The milling machine's table must switch off its own feed just before it meets a hard stop, at up to 1,054 mm/min. Please design the block that trips the switch. There is one for each end of travel, so 400 a year.

It sits on the table's upright front face, over a lengthwise T-slot with an 8 mm throat, a 5 mm lip, 14 mm width below and 12 mm depth. Fitters must be able to shift it along the slot.

The switch's roller is 20 mm across and 10 mm wide, turns on an upright axis, and is level with the slot's middle. At rest its nearest point is 18 mm from the table's face. It must be pushed back 2 mm. At the hard stop the block's middle is still 2 mm short of the roller's axis. Only the switch's spring loads the block. Coolant and chips fall on it. Below the slot a hard stop is screwed to the table's face. Its top is 8 mm under the slot's middle, and the right-hand block overlaps it by 4 mm lengthwise.

The roller rests 18 mm from the table and has to move 2 mm, so the block stands 20 mm high. It is milled from steel C45 bar and blackened.

Its top is a flat 12 mm long. The roller first touches the edge of that flat 12 mm from the block's middle and is fully pressed at 6 mm, which is 4 mm before the hard stop. The flanks fall 6 mm in 7, or 41 degrees. The roller meets the edge at 37 degrees, so it clears the flanks.

The foot is 26 mm long, because the roller pushes sideways at the top and would tip a short block. Across the slot it measures 18 mm, which covers the 8 mm throat with a land on both sides. It reaches 10 mm above the slot's middle but only 8 mm below, down to the top of the table's stop, so it must be fitted that way up. The screw has 0.3 mm of play all round in its 6.6 mm hole, which lets the fitter set the block just clear of the stop.

One M6 screw into a nut in the slot holds it, and slackening that screw lets it slide. The head sits in an 11 mm counterbore, 4 mm below the top, out of the roller's way.

CAD program (CadQuery, mm):

```python
"""Dog. The origin is on the table's face at the slot's middle; z points out of the face, y up."""

import cadquery as cq

CLEAR = {3: 3.4, 4: 4.5, 5: 5.5, 6: 6.6, 8: 9, 10: 11, 12: 13.5, 16: 17.5}


def mirrored(half):
    """A whole outline from its right half."""
    return [*half, *((-u, v) for u, v in reversed(half))]


def make_dog():
    return (
        cq.Workplane("XZ", origin=(0, 10, 0))
        .polyline(mirrored([(13, 0), (13, 14), (6, 20)]))
        .close()
        .extrude(18)
        .faces(">Z")
        .workplane(origin=(0, 0, 20))
        .cboreHole(CLEAR[6], 11, 10)
    )


result = make_dog()
```
